A glass pipette barrel hangs in a metal holder, and must never touch metal sideways or be clamped on a hard edge. Your part goes between them.

Heights are from the barrel's top, downward. The barrel has a flange 30 mm across and 5 mm thick, then runs on at 21 mm diameter. Above the flange lies a soft washer. The holder's bore is 32 mm, open below, and its underside is at 28 mm. A flat plate with a 23 mm hole is screwed against that underside and pushes everything up against the washer.

If the piston jams, up to 500 N can pull the barrel down. The part is changed along with the barrel, from below, over a needle hub 20 mm across. It gets wet with dye and water. We need 20 a year.

The part fills the room under the flange and passes the clamping force from plate to glass. It is a plain tube, 23 mm long, reaching from the flange's underside at 5 mm to the holder's underside at 28 mm. The plate can then close flat on the holder, and the soft washer above sets the squeeze.

The bore is 21.2 mm, so it slides over the barrel and the 20 mm needle hub. The outside is 31.9 mm in the 32 mm bore, with a small bevel at the upper end to lead it in. With that much play, it is the square end faces that align the barrel, so they matter most.

The upper end of the bore has a bevel of 1 mm. A sharp edge there would lie 0.1 mm from the glass, just where tube and flange meet. Glass is rounded in that corner, so the barrel would rest on the edge, sit askew and might crack. The bevel clears a rounding of up to 1 mm radius; check the barrel's own before the part is made.

Acetal is softer than glass, stable in water and easy to turn. With the bevel in the bore, the flange's contact area of about 284 mm² sees 1.8 MPa at 500 N, which acetal carries easily. A rubber sleeve would let the needle wander.

The model, in CadQuery:

```python
"""Barrel sleeve."""

import cadquery as cq

BARREL_TOP = 1505
BARREL_D = 21
BARREL_FLANGE = 30
BARREL_FLANGE_T = 5
HOLDER_Z = 1477
ROOT_BEVEL = 1  # in the bore, clear of the rounding under the barrel's flange


def turned(*profile):
    """A piece revolved about z from (diameter, z) corners."""
    return (
        cq.Workplane("XZ")
        .polyline([(d / 2, z) for d, z in profile])
        .close()
        .revolve(360, (0, 0), (0, 1))
    )


low, top, outside = HOLDER_Z - BARREL_TOP, -BARREL_FLANGE_T, BARREL_FLANGE + 1.9

result = turned((BARREL_D + 0.2, low), (outside, low), (outside, top - 0.5), (outside - 1, top),
                (BARREL_D + 0.2 + 2 * ROOT_BEVEL, top), (BARREL_D + 0.2, top - ROOT_BEVEL))
```
